A robot vacuum's brush roller comes out for cleaning without tools. Its drive end plugs onto this coupling, which stays in the machine.

Datum: the underside of the axle's head; distances run along the axle, away from the head.
- Axle: steel, 5 mm, knurled from 0.5 to 9.5 mm. Head 7.5 mm across, on the roller's side.
- Roller: a tube with a hexagonal bore, 14 mm across flats, untapered. Its end lies at 7.9 mm and may float 0.8 mm further, where it must be stopped.
- Ball bearing 5 × 11 × 5: face at 10.2 mm. The inner ring is 6.9 mm across; the outer ring stands still and must not be touched. The inner ring is located by this part.
- Torque 0.045 N m running, 0.25 N m in a jam, 1,300 rpm.
- To remove the roller, the user tips its far end down by up to 14° and draws it off.
- Hair and grit; 200,000 a year.

Tipping by 14 degrees decides the shape. A straight hexagon would jam in the straight bore, so only the last 2.8 mm before the flange are straight, at 13.6 mm across flats. The 5.9 mm ahead of that taper by 14 degrees a side, down to about 10.7 mm.

In a jam, the six corners turn against the bore's flats. Each flat pushes square to itself, along a line 3.6 mm from the axis, so 0.25 N m is 12 N on each corner, which the short straight length can carry. Acetal slides well in the bore with little wear, and injection moulding forms the whole piece.

A flange 15.8 mm across and 1 mm thick starts at 8.7 mm. It is wider than the bore's flats, so it stops the tube after 0.8 mm of float. Behind it a collar 6.8 mm across and 0.5 mm long meets only the bearing's inner ring. The bore is 4.94 mm at its tight end, where the axle's knurl bites.

The part in FreeCAD (millimetres):

```python
"""Drive dog. Hexagon on the roller's axle. It tapers, so that the roller can be tipped down at its idle end and drawn off."""

import FreeCAD as App
import Part
from FreeCAD import Vector
from math import cos, pi, radians, sin, tan

DRAFT = 0.6
LEAD_IN = 0.3
LAND = 2.8
BEARING = 5, 11, 5  # 685: bore, outside, width
AXLE_BORE = 4.94
CORE_HALF = 69.5
CORE_AF = (18, 14)
TROUGH_X = (-82.5, 81)
DOG_L = 8.7


def hexagon(across_flats, z):
    radius = across_flats / 2 / cos(pi / 6)
    points = [Vector(radius * cos(i * pi / 3), radius * sin(i * pi / 3), z) for i in range(6)]
    return Part.makePolygon(points + points[:1])


across = CORE_AF[1] - 0.4
collar = DOG_L + TROUGH_X[1] - 2 * BEARING[2] - CORE_HALF  # the first bearing's inner ring stops on it

root = hexagon(across, DOG_L - LAND)
tip = hexagon(across - 2 * (DOG_L - LAND) * tan(radians(14)), 0)
dog = Part.makeLoft([tip, root], True, True)
dog = dog.multiFuse([
    Part.Face(root).extrude(Vector(0, 0, LAND)),
    Part.makeCylinder(15.8 / 2, 1, Vector(0, 0, DOG_L)),
    Part.makeCylinder(6.8 / 2, collar - DOG_L - 1, Vector(0, 0, DOG_L + 1)),
]).removeSplitter()

# Hole with a lead-in chamfer and draft, down to a straight land of that diameter at the end.
r = AXLE_BORE / 2
wide = r + (collar - LEAD_IN - LAND) * tan(radians(DRAFT))
profile = Part.makePolygon([
    Vector(0, 0, 0),
    Vector(wide + LEAD_IN, 0, 0),
    Vector(wide, 0, LEAD_IN),
    Vector(r, 0, collar - LAND),
    Vector(r, 0, collar),
    Vector(0, 0, collar),
    Vector(0, 0, 0),
])
bore = Part.Face(profile).revolve(Vector(0, 0, 0), Vector(0, 0, 1), 360)

result = dog.cut(bore)
Part.show(result)
```
